This shaft joins a gear motor on a tank lid to a paddle near the tank's floor. All distances run down from the motor's mounting face.

- Motor shaft: 12 mm diameter, ends at 28 mm, with a 4 mm cross hole at 14 mm.
- Bronze bush: bore 20.08 mm, from 27.5 to 52.5 mm.
- Lip seal for a 20 mm shaft: from 52.5 to 59.5 mm.
- Tank floor: 417 mm. The paddle is a 3 mm plate with a 9 mm centre hole, and its underside should run 30 to 40 mm above the floor.

Torque peaks at 10 N m, and the paint can push the paddle sideways with 100 N. The motor shaft must also carry the weight. The paint is water-based, and the paddle comes off for cleaning. 100 a year.

Bush and seal fix the diameter at 20 mm, so I start from bright 304 bar of that size, which resists the paint and leaves the running surface untouched. It is faced to 380 mm. With its top 2 mm below the motor, the paddle's underside runs 32 mm above the floor.

The top is reamed to 12.05 mm, 30 mm deep, to slip over the motor shaft. A 4 mm cross hole 12 mm from the end lines up with the motor's hole, and one pin there carries both torque and weight. At 10 N m the section through the cross hole sees about 9 MPa in shear.

Bending matters more. 100 N acts 330 mm below the bush: 33,000 / 785 = 42 MPa, where the bar is already solid. The shaft bends by about 0.8 mm at the paddle.

The lower end has an M8 thread, 16 mm deep, so one screw releases the paddle.

This end goes in through the seal, and a sharp edge would cut the lip. So it has a smooth chamfer, 3 mm long, down to 18 mm diameter.

Friction alone can't drive the paddle. A stainless M8 screw clamps with about 11 kN, which on the 18 mm end face holds 11,000 x 0.12 x 7.0 = 9,200 N mm, or 9.2 N m: less than the peak. So two stainless dowel pins, 3 x 10 mm, are pressed into reamed holes on a 13 mm circle in the end face. They can take the whole torque, at about 770 N each, or 110 MPa in shear. They stand 2.5 mm out, so they stay clear of the screw's head under the 3 mm paddle.

I ask the paddle's designer for a slot to fit over the pins, 3.2 mm wide and 17 mm long, through the centre hole and along the paddle. Separate pin holes would leave only 0.4 mm of metal beside the centre hole.

The model, in build123d:

```python
"""Stirrer shaft. Z = 0 is its top end, 2 mm below the motor's mounting face; the shaft runs down from there."""

import math
from build123d import *

X = Vector(1, 0, 0)
Z = Vector(0, 0, 1)
CUT = Mode.SUBTRACT
PITCH = {3: 0.5, 4: 0.7, 5: 0.8, 6: 1, 8: 1.25, 10: 1.5, 12: 1, 14: 1.5, 24: 1.5}  # from M12 on, fine threads


def both(half):
    return (-half, half)


STIRRER_D = 20
STIRRER_L = 380
STIRRER_SOCKET = (12.05, 30)
STIRRER_TAP = 16
STIRRER_LEAD = (18, 3)  # chamfer that opens the seal's lip: end diameter, length
DRIVE_PIN_D, DRIVE_CIRCLE, DRIVE_DEPTH = 3, 13, 8  # holes reamed H7; the pins are pressed in until they stand 2.5 out
STIRRER_GAP, STIRRER_PIN, STIRRER_PIN_D = 2, 14, 4  # the shaft's top and its cross pin, under the motor's face


def plane(axis, level):
    return Plane.YZ.offset(level) if axis.X else Plane.XZ.offset(-level) if axis.Y else Plane.XY.offset(level)


def rods(axis, span, d, spots=((0, 0),), mode=Mode.ADD):
    with BuildSketch(plane(axis, min(span))) as sketch:
        with Locations(*spots):
            Circle(d / 2)
    extrude(sketch.sketch, amount=max(span) - min(span), dir=axis, mode=mode)


def holes(axis, span, d, spots=((0, 0),)):
    rods(axis, span, d, spots, CUT)


def tapped(axis, face, depth, thread, spots=((0, 0),)):
    """Blind threads from a face (depth has a sign); the tap drill goes three pitches further."""
    holes(axis, (face, face + depth), thread, spots)
    holes(axis, (face, face + depth + math.copysign(3 * PITCH[thread], depth)), thread - PITCH[thread], spots)


with BuildPart() as shaft:
    end_d, lead = STIRRER_LEAD
    rods(Z, (lead - STIRRER_L, 0), STIRRER_D)
    with Locations((0, 0, -STIRRER_L)):
        Cone(end_d / 2, STIRRER_D / 2, lead, align=(Align.CENTER, Align.CENTER, Align.MIN))
    holes(Z, (-STIRRER_SOCKET[1], 0), STIRRER_SOCKET[0])
    tapped(Z, -STIRRER_L, STIRRER_TAP, 8)
    holes(Z, (-STIRRER_L, DRIVE_DEPTH - STIRRER_L), DRIVE_PIN_D, [(u, 0) for u in both(DRIVE_CIRCLE / 2)])  # the pins drive the paddle
    holes(X, both(STIRRER_D / 2), STIRRER_PIN_D, [(0, STIRRER_GAP - STIRRER_PIN)])

result = shaft.part
```
